Part of the way up a stacker's mast, one part must join the two fixed uprights, hold them to the chassis and take the pull of the lift chains. x is from the centre line, y forward from the truck's rear face.

- Uprights: rear faces at y 129.5, from x 255 to 300 on each side.
- Chassis yoke, below: M16 bolts at x ±150 and ±270, y 60. The mast must be adjustable by 3 mm each way to stand plumb.
- Chain anchor plate, on top: four M16 bolts at x ±77, y 44 and 80. The chains pull it up with 13.4 kN in all, at x ±77, y 129.
- Cable bundle: through a 50 mm hole in the yoke at x −208, y 62.
- Lift encoder, on top: two M5 screws at x 193 and 223, y 52.

The mast also pulls forward with 9.5 kN. A hood encloses the part, x ±300 and y from 2. The moving stage passes at y 109.5, within x ±248.

Everything here lies in one plane, so a 25 mm S355 plate, laser-cut and drilled, replaces a built-up beam.

From chain to nearest yoke bolt is 73 mm across, so half the pull, 6.7 kN, bends the plate with 489 N·m. At the anchor bolts the 89 mm depth loses two 16 mm holes; the 57 mm that remain carry about 82 MPa. The pull, 69 mm ahead of the yoke bolts, adds about 30 MPa in twist.

The front edge stops at y 104, 5.5 mm short of the passing stage. Only two ears go on to y 129.5, between x 255 and 298, where they meet the uprights' rear faces and are welded.

Yoke holes of 22 mm give the M16 bolts 3 mm each way for plumbing the mast. The anchor plate's bolts screw into the tie itself, because the yoke lies close below and leaves no room for nuts. A 50 mm hole passes the cables.

The part in OpenSCAD (millimetres):

```openscad
// Mast tie.

$fn = 96;

WELL_Y = 105;
MAST_Y = 185;
CHANNEL = 111;
CHANNEL_FLANGE = 45;
MAST_REAR = MAST_Y - CHANNEL / 2;
OUTER_X = 300;
TIE_T = 25;
YOKE_BOLTS = [for (x = [-270, -150, 150, 270]) [x, 60]];
YOKE_HOLE = 22;
HOOD_WAY = [-208, 62];
HOOD_WAY_D = 50;
WIRE_AT = [208, 120];  // draw-wire encoder
WIRE_SCREWS = [[-15, -68], [15, -68]];
CHAIN_X = 77;
ANCHOR_BOLTS = [for (x = [-CHAIN_X, CHAIN_X], y = [44, 80]) [x, y]];

x = OUTER_X - 2;
ear = OUTER_X - CHANNEL_FLANGE;
corner_r = 10;
well_r = 4;
eps = 0.01;

// Round holes in a profile.
module holes(spots, d) {
    for (spot = spots)
        translate(spot) circle(d = d);
}

// Blind thread, drilled three pitches deeper.
module tap(d, depth, pitch) {
    core = (d - pitch) / 2;
    floor_z = depth + 3 * pitch;
    rotate_extrude()
        polygon([
            [0, eps], [d / 2, eps], [d / 2, -depth], [core, -depth],
            [core, -floor_z], [0, -floor_z - core * tan(31)]
        ]);
}

// Plate with its two lower corners rounded.
module plate() {
    hull() {
        for (side = [-1, 1])
            translate([side * (x - corner_r), 15 + corner_r]) circle(corner_r);
        translate([-x, MAST_REAR - 1]) square([2 * x, 1]);
    }
}

// Recess between the ears, open at the rear.
module well() {
    hull() {
        for (side = [-1, 1])
            translate([side * (ear - well_r), WELL_Y - 1 + well_r]) circle(well_r);
        translate([-ear, MAST_REAR]) square([2 * ear, 1]);
    }
}

difference() {
    linear_extrude(TIE_T)
        difference() {
            plate();
            well();
            holes(YOKE_BOLTS, YOKE_HOLE);
            holes(ANCHOR_BOLTS, 16);
            holes([HOOD_WAY], HOOD_WAY_D);
        }
    for (screw = WIRE_SCREWS)
        translate([WIRE_AT[0] + screw[0], WIRE_AT[1] + screw[1], TIE_T])
            tap(5, 8, 0.8);
}
```
